The stator of a ten-pole servo motor is built from twelve one-tooth stacks, each wound separately and then joined into a ring. This is one sheet of such a stack. Radii count from the motor's axis.
- Each stack is 58 mm high and must hold together before it is insulated.
- The ring is shrunk into a 78.0 mm bore with 0.1 mm of interference.
- The rotor is 43 mm across and needs a running gap of 0.5 mm.
- Each tooth carries 39 turns of 0.65 mm wire over 1 mm of insulation, wound from outside.
- Neighbouring stacks must lock without screws or welds.
- The flux alternates at up to 500 Hz, and iron loss limits the torque at speed.
- About 19.9 million sheets a year, for 10,000 motors.

At 500 Hz eddy loss matters most, and it grows with the square of the sheet's thickness: 0.5 mm sheet would have twice that of 0.35 mm. So the sheet is 0.35 mm M270-35A, stamped from strip that comes coated with bonding varnish, which holds the stack together once baked.

The arc outside has a radius of 39.05 mm for the shrink fit, and the bore 22 mm for the gap. The tooth is 6.8 mm wide. Its shoe widens to 9.6 mm and leaves about 1.8 mm between neighbours, which is no hindrance since the tooth is wound before the ring closes. The yoke is 6 mm deep behind the tooth and 4.9 mm at the joints, where it has room for the lock.

That lock is a bulb of 1.1 mm radius on one flank and a socket with 0.02 mm more on the other. The bulb's neck is only 1.7 mm wide against 2.2 mm, so stacks slide together endwise but cannot pull apart.

CAD program (CadQuery, mm):

```python
"""Stator lamination."""

import math
import cadquery as cq

FLANGE = 84
HALF = FLANGE / 2
STATOR_D, STATOR_BORE, SHRINK_FIT = 78, 44, 0.1  # the hot housing keeps 0.04 of this fit
SHEET = 0.35
TEETH = 12
SECTOR = 360 / TEETH
TOOTH_W, SHOE_W, SHOE_TIP, SHOE_ROOT, YOKE_IN = 6.8, 9.6, 22.4, 23.5, 33
TONGUE_R, TONGUE_CIRCLE, TONGUE_OUT, TONGUE_PLAY = 1.1, 36.6, 0.7, 0.02  # a bulb on a neck, which locks the segments into a ring


def slope(degrees):
    return math.tan(math.radians(degrees))


def sector(degrees):
    """A wedge about x."""
    half_width = HALF * slope(degrees / 2)
    return cq.Workplane("XY").polyline([(0, 0), (HALF, -half_width), (HALF, half_width)]).close().extrude(SHEET)


def bulb(radius, degrees):
    return (
        cq.Workplane("XY")
        .center(TONGUE_CIRCLE, TONGUE_OUT)
        .circle(radius)
        .extrude(SHEET)
        .rotate((0, 0, 0), (0, 0, 1), degrees)
    )


slot = (
    cq.Workplane("XY")
    .polyline([
        (0, SHOE_W / 2),
        (SHOE_TIP, SHOE_W / 2),
        (SHOE_ROOT, TOOTH_W / 2),
        (YOKE_IN, TOOTH_W / 2),
        (YOKE_IN, HALF),
        (0, HALF),
    ])
    .close()
    .extrude(SHEET)
)
for u, v, radius in [(SHOE_TIP, SHOE_W / 2, 0.3), (SHOE_ROOT, TOOTH_W / 2, 0.5), (YOKE_IN, TOOTH_W / 2, 0.3)]:
    slot = slot.edges(cq.selectors.NearestToPointSelector((u, v, SHEET / 2))).fillet(radius)

lamination = (
    cq.Workplane("XY")
    .circle((STATOR_D + SHRINK_FIT) / 2)
    .circle(STATOR_BORE / 2)
    .extrude(SHEET)
    .intersect(sector(SECTOR))
    .cut(slot)
    .cut(slot.mirror("XZ"))
    .union(bulb(TONGUE_R, SECTOR / 2))
    .cut(bulb(TONGUE_R + TONGUE_PLAY, -SECTOR / 2))
)

result = lamination
```
